Please design the anchor for a rear swivel caster on a wheeled patient frame. The caster has an M12 threaded stem, 22 mm long above its flange. The flange bears on the underside of a hollow steel rail, whose 2 mm floor has a 13.5 mm hole for the stem.

From the stem's axis, the rail is free inside for 32 mm to either side, and its floor ends 32 mm behind. Forward there is plenty of room, and above there is 60 mm. The worst load is 1,000 N upward, when one caster takes the whole rear of the machine. It acts at the wheel, 40 mm from the stem and in any direction as the caster swivels. The rail is welded shut and painted before the caster is screwed in from below; service staff change casters the same way. Two per machine, 300 a year.

1,000 N at 40 mm bend the stem with 40 N m, and the thin floor cannot hold that alone. The anchor must therefore grip a good length of thread and spread the moment.

I use a 12 mm plate of S235, laser cut, tapped M12 right through and welded to the floor. The thread gets 12 / 1.75 = 6.9 turns. The stem passes 2 mm of floor and the whole plate and still stands 8 mm out, so a blind hole would not do.

The plate is 50 mm wide, which leaves about 7 mm to each rail wall for the weld. It reaches 25 mm behind the stem, since the floor ends at 32, and 35 mm in front, where there is room. Being symmetrical from side to side, it suits both rails. A caster is changed from below without a nut to hold.

The part in CadQuery (millimetres):

```python
"""Caster pad."""

import cadquery as cq

result = (
    cq.Workplane("XY")
    .center(0, -5)
    .rect(50, 60)
    .extrude(12)
    .edges("|Z")
    .fillet(4)
    .cut(cq.Workplane("XY").circle(12 / 2).extrude(12))
)
```
